This is the fixed outer body of a robot joint reducer. It holds the ring of pins in which two lobed discs roll. Heights are from the middle of the pin ring, positive toward the output.

- Robot casting: 160 mm registers above and below the flange, lower flange face at -17 mm, sixteen M8 bolts on a 175 mm circle. Four 8.5 mm pilot holes lie on the same circle, midway between bolts. An AS568-258 O-ring seals the lower register.
- Forty pins, 6 × 17.9 mm, on a 128 mm circle. They must turn, and must not fall inward. Each takes up to 2.2 kN over 8.9 mm of length.
- Two bearing outer rings, 146 × 15 mm, starting at ±9 mm, pressed in and coaxial with the pins.
- Lip seal, 155 × 10 mm, from 27.5 to 37.5 mm.
- Torque 2,058 N m, tilting moment 1,666 N m.
- Room: 200 mm across, from -32 to 42 mm.
- Grease inside, factory air outside.
- 30,000 a year.

Pins and bearings must share one axis, so both bearing seats, the band and all grooves are ground in one holding. I choose ductile iron, sand cast and turned. A pin presses on its groove with 2.2 kN / (6 × 8.9 mm²) = 41 MPa, which the iron carries.

The band is 18 mm wide and 127.6 mm in bore, 0.2 mm inside the pin centres. The 6.003 mm grooves then have 5.98 mm mouths, and a 6 mm pin can't drop out. The band's end faces are the stops for the bearing rings.

The seats are 145.96 mm for a press fit. Below them the bore opens to 148 mm, so the lower ring enters freely; the upper one passes through the seal bore. That bore leaves 2.5 mm of wall inside the 160 mm register, the thinnest place. Its 20° lead-in spares the seal's rubber. The flange is 24 mm thick with 9 mm bolt holes, and a groove in the lower spigot takes the O-ring.

CAD program (CadQuery, mm):

```python
"""Housing. Bearing seats and pin grooves are ground in one holding."""

from math import cos, radians, sin
import cadquery as cq

LENGTH = 76
LEAD = 0.5  # lead-in of bores, seats and spigots
PINS = 40
PIN_CIRCLE = 128
PIN_D = 6  # the middle class of 5.995 to 6.005, all wider than the grooves' mouths
PIN_PLAY = 0.003  # a pin of the housing's class slides in and turns on its grease
GROOVE_D = PIN_D + PIN_PLAY
BAND_W, BAND_D = 18, 127.6  # the grooved band wraps each pin a little past its middle
BAND_Z = BAND_W / 2
MAIN_OD = 146
MAIN_W = 15
MAIN_PRESS = 0.04
SEAL_OD, SEAL_SUNK = 155, 0.5
SEAL_W = 10
MAIN_Z = BAND_Z + MAIN_W
MAIN_BORE_D = MAIN_OD - MAIN_PRESS
MID = 31.5  # height of the plane between the discs
FACE_Z = LENGTH - MID
FLANGE_D, FLANGE_T = 190, 24
CARRIER_PROUD = 6.5
SPIGOT_D, SPIGOT_H = 160, 31  # h7 register of the robot's casting
SPIGOT_BLEND = 0.8
RIM_Z = FACE_Z - CARRIER_PROUD
FLANGE_TOP = RIM_Z - SPIGOT_H
FLANGE_UNDER = FLANGE_TOP - FLANGE_T
SEAL_Z = RIM_Z - SEAL_SUNK - SEAL_W
BOLTS, BOLT_HOLE, BOLT_CIRCLE = 16, 9, 175  # ISO 273 holes for M8
PILOT_HOLE = 8.5  # midway between bolts
PILOT_ANGLES = [(k + 0.5) * 360 / BOLTS for k in (0, 5, 8, 13)]
ORING_D, ORING_W, ORING_Z = 154.5, 4.7, FLANGE_UNDER - 10  # groove for the robot's AS568-258 O-ring
MOUTH_D = 148  # lets the lower main bearing in
SLOPE_L = 1.4  # length of the 20 degree lead-ins that rubber passes


def polar(r, angle):
    return (r * cos(radians(angle)), r * sin(radians(angle)))


BOLT_AT = [polar(BOLT_CIRCLE / 2, k * 360 / BOLTS) for k in range(BOLTS)]
PILOT_AT = [polar(BOLT_CIRCLE / 2, angle) for angle in PILOT_ANGLES]
PIN_AT = [polar(PIN_CIRCLE / 2, k * 360 / PINS) for k in range(PINS)]

spigot, flange, seat, seal, mouth, band = (d / 2 for d in (SPIGOT_D, FLANGE_D, MAIN_BORE_D, SEAL_OD, MOUTH_D, BAND_D))
outside = [(spigot - LEAD, -MID), (spigot, SLOPE_L - MID),
           (spigot, ORING_Z), (ORING_D / 2, ORING_Z), (ORING_D / 2, ORING_Z + ORING_W), (spigot, ORING_Z + ORING_W),
           (spigot, FLANGE_UNDER), (flange - LEAD, FLANGE_UNDER), (flange, FLANGE_UNDER + LEAD),
           (flange, FLANGE_TOP - LEAD), (flange - LEAD, FLANGE_TOP), (spigot, FLANGE_TOP),
           (spigot, RIM_Z - LEAD), (spigot - LEAD, RIM_Z)]
inside = [(seal + LEAD, RIM_Z), (seal, RIM_Z - SLOPE_L), (seal, SEAL_Z), (seat + LEAD, SEAL_Z), (seat, SEAL_Z - LEAD),
          (seat, BAND_Z), (band, BAND_Z), (band, -BAND_Z), (seat, -BAND_Z),
          (seat, -MAIN_Z), (mouth, seat - mouth - MAIN_Z), (mouth, LEAD - MID), (mouth + LEAD, -MID)]

housing = (
    cq.Workplane("XZ")
    .polyline(outside + inside)
    .close()
    .revolve(360, (0, 0, 0), (0, 1, 0))
    .edges(cq.selectors.BoxSelector(
        (-spigot - 1, -spigot - 1, FLANGE_TOP - 1), (spigot + 1, spigot + 1, FLANGE_TOP + 1), boundingbox=True))
    .fillet(SPIGOT_BLEND)
)

grooves = cq.Workplane("XY").pushPoints(PIN_AT).circle(GROOVE_D / 2).extrude(BAND_Z, both=True)
housing = housing.cut(grooves)

flange_top = cq.Workplane("XY", origin=(0, 0, FLANGE_TOP))
housing = (
    housing.copyWorkplane(flange_top)
    .pushPoints(BOLT_AT)
    .hole(BOLT_HOLE)
    .edges("%CIRCLE")
    .filter(lambda e: abs(e.radius() - BOLT_HOLE / 2) < 0.01)
    .chamfer(LEAD)
)
housing = housing.copyWorkplane(flange_top).pushPoints(PILOT_AT).hole(PILOT_HOLE)

result = housing
```
